- Centres a 40 mm servo motor over a strain wave gear.
- Datum: the top face of the ring that carries the motor, on the gear's axis, z up.
- Carrying ring: 53 mm outside, 36 mm bore, 6.5 mm deep, with four M4 threads on a 46 mm circle.
- Motor: 30 mm pilot, 2.5 mm high. Its flange face lies at z = 1.5, which its shaft length fixes.
- The wave generator, 34.2 mm across, is fixed to the shaft first and then lowered through the ring with the motor. Its Oldham coupling takes up a small offset of the shaft. The gear's teeth end at z = -6.5.
- A cap, 53.8 mm across at its narrowest inside, is lowered over the motor and everything under it.
- Motor torque about 0.3 N m; 100 a year.

The wave generator is wider than the motor's pilot, so the hole that lets it through can't also centre the motor. This loose adapter settles that. It goes on the motor before the generator, and the whole set is then lowered in.

It is a flange 1.5 mm thick with a spigot under it, bored 30 mm right through for the pilot. The spigot is 35.98 mm across, close in the 36 mm bore, and 4 mm long. It stops 2.5 mm above the gear's teeth. Spigot and bore are turned in one chucking, since any runout between them sets the motor off the gear's axis, and the generator's Oldham coupling takes up only a little of that.

The flange is 53 mm across, like the ring below. Four 4.3 mm holes let the motor's screws pass into the ring, so the mount is clamped and needs no fastening of its own. With so little torque, 6061 is ample and light.

The part in build123d (millimetres):

```python
"""Motor mount. Goes on the motor's pilot before the wave generator, and centres the motor in the carrying ring. Drawn z up, with the datum, the ring's top face, at z = 26."""

import math
from build123d import *

LEAD = 0.5  # lead-in on bores and spigots
BOSS_D = 53
SHAFT_HEAD_Z = -5
SPLINE_W = 6
CUP_L = 18.5
SPLINE_Z = SHAFT_HEAD_Z + CUP_L
RING_T = 6.5
RING_BORE = 36
MOUNT_T, MOUNT_SPIGOT_L, MOUNT_HOLE_D = 1.5, 4, 4.3
RING_Z = SPLINE_Z + SPLINE_W
WRIST_Z = RING_Z + RING_T + MOUNT_T
WRIST_PCD = 46
WRIST_PILOT_D = 30
DOWN = (Align.CENTER, Align.CENTER, Align.MAX)


def sin(angle):
    return math.sin(math.radians(angle))


def cos(angle):
    return math.cos(math.radians(angle))


def turned(x, y, angle):
    return (x * cos(angle) - y * sin(angle), x * sin(angle) + y * cos(angle))


def on_circle(diameter, count, start=0):
    return [turned(diameter / 2, 0, start + 360 * k / count) for k in range(count)]


def face_at(z, way=1):
    """The places of holes in a face at z that looks up (1) or down (-1)."""
    return lambda points: Locations(*[Location((x, y, z), (0 if way > 0 else 180, 0, 0)) for x, y in points])


def bore(diameter, depth, lead=0):
    Cylinder(diameter / 2, depth, align=DOWN, mode=Mode.SUBTRACT)
    if lead:
        Cone(diameter / 2, diameter / 2 + lead, lead, align=DOWN, mode=Mode.SUBTRACT)


def half_section(*points):
    """A section (radius, z) to revolve about Z."""
    with BuildSketch(Plane.XZ) as section:
        with BuildLine():
            Polyline(*points, close=True)
        make_face()
    return section.sketch


WRIST_HOLES = on_circle(WRIST_PCD, 4, 45)
FIT = 0.02

r, spigot, pilot, under = BOSS_D / 2, (RING_BORE - FIT) / 2, WRIST_PILOT_D / 2, WRIST_Z - MOUNT_T
end = under - MOUNT_SPIGOT_L
with BuildPart() as mount:
    revolve(half_section((pilot, end), (spigot - LEAD, end), (spigot, end + LEAD), (spigot, under), (r, under), (r, WRIST_Z), (pilot + LEAD, WRIST_Z), (pilot, WRIST_Z - LEAD)), Axis.Z)
    with face_at(WRIST_Z)(WRIST_HOLES):
        bore(MOUNT_HOLE_D, MOUNT_T)

result = mount.part
```
